- Straps a flight battery to the top of a small quadcopter; the pilot changes it by hand after every flight.
- Datum: upper face of the frame's top plate, at the middle of its waist.
- Plate: 1.2 mm thick. The waist is 9.9 mm wide and 9.2 mm long, with a wide shoulder in front and barbs behind that measure 11.2 mm across. The holder comes on from the tail.
- Cells: 35 mm long, 16 to 17 mm wide, 6 to 6.8 mm thick, 7.5 g, slid in lengthwise. Their middle ends up 3 mm behind the datum.
- Any of these cells must stay in at 50 g of deceleration, a pull of 3.7 N.
- Used outdoors and knocked in crashes.
- Make 600 a year.

One holder has to grip cells that differ by 1 mm in width and 0.8 mm in thickness, so it must give in both directions. It is an elastic TPU loop with 0.7 mm walls, about 5.6 mm high inside, which even the thinnest cell stretches. A spring lip hangs from each side wall. The lip tips are 13.4 mm apart and fold outward as the cell enters; they shorten over the last 2 mm at each end to lead it in. I estimate 5 to 40 N of hold across the range, to be tested. The thickest cell will be stiff to push in.

Below, a strap with a 9.3 by 1.0 mm opening stretches round the 9.9 by 1.2 mm waist. At 8.6 mm long it fits between shoulder and barbs.

The holder is injection moulded, parted across its middle, with half a degree of draft toward both ends.

The model, in CadQuery:

```python
"""Battery holder. An elastic loop with a spring lip on each side: the cell folds the lips and stretches the loop. z = 0 lies on the top plate."""

import math

import cadquery as cq

TOP_T = 1.2
WAIST_W = 9.9
HOLDER_L, HOLDER_W, HOLDER_TOP_W, HOLDER_H, HOLDER_KNEE, HOLDER_WALL, HOLDER_DRAFT = 8.6, 20.6, 13, 7, 3, 0.7, 0.5
STRAP_W, STRAP_H, STRAP_WALL = WAIST_W - 0.6, TOP_T - 0.2, 0.9  # stretched round the top plate
LIP_ROOT, LIP_TIP, LIP_T, LIP_RAMP = (8.7, 4.4), (7.1, 2.6), 0.8, 2  # spring lips: a cell of 16 x 6 to 17 x 6.8 holds 5 to 40 N

# corners of the +x half, from front to rear, completed by their mirror images
half = [(HOLDER_W / 2 - 1.2, 0), (HOLDER_W / 2 + 0.3, HOLDER_KNEE), (HOLDER_TOP_W / 2, HOLDER_H)]
corners = half + [(-x, y) for x, y in reversed(half)]
loop = (
    cq.Sketch()
    .polygon(corners + corners[:1])
    .vertices(">Y").fillet(4).reset()
    .vertices("<X or >X").fillet(2).reset()
    .vertices("<Y").fillet(1.5).reset()
)
loop_inside = cq.Sketch().face(loop.copy().wires().val().offset2D(-HOLDER_WALL)[0])

root, tip = cq.Vector(*LIP_ROOT), cq.Vector(*LIP_TIP)
lip_angle = math.degrees(math.atan2(tip.y - root.y, tip.x - root.x))
lip = cq.Workplane("XZ")
for depth, end, thickness in (
    (0, tip, LIP_T),
    (HOLDER_L / 2 - LIP_RAMP, tip, LIP_T - 0.05),
    (HOLDER_L / 2 - 0.2, root + (tip - root) * 0.25, LIP_T - 0.1),
):
    middle = (root + end) * 0.5 + (tip - root) * 0.05
    lip = (
        lip.copyWorkplane(cq.Workplane("XZ", origin=(0, -depth, 0)))
        .pushPoints([(middle.x, middle.y)])
        .slot2D(2 * (end - middle).Length + thickness, thickness, lip_angle)
    )
lip = lip.loft(ruled=True)

# the strap reaches into the wall of the loop
strap_h = STRAP_H + STRAP_WALL + HOLDER_WALL / 2
strap = (
    cq.Workplane("XZ")
    .center(0, HOLDER_WALL / 2 - strap_h / 2)
    .rect(STRAP_W + 2 * STRAP_WALL, strap_h)
    .extrude(HOLDER_L / 2, taper=HOLDER_DRAFT)
)
flare = HOLDER_L / 2 * math.tan(math.radians(HOLDER_DRAFT))
strap_inside = (
    cq.Workplane("XZ")
    .center(0, -STRAP_H / 2)
    .rect(STRAP_W, STRAP_H)
    .workplane(offset=HOLDER_L / 2)
    .rect(STRAP_W + 2 * flare, STRAP_H + 2 * flare)
    .loft(ruled=True)
)

holder = (
    cq.Workplane("XZ")
    .placeSketch(loop)
    .extrude(HOLDER_L / 2, taper=HOLDER_DRAFT)
    .union(strap)
    .cut(cq.Workplane("XZ").placeSketch(loop_inside).extrude(HOLDER_L / 2, taper=-HOLDER_DRAFT))
    .cut(strap_inside)
    .union(lip)
    .union(lip.mirror("YZ"))
    .mirror("XZ", union=True)
)

result = holder
```
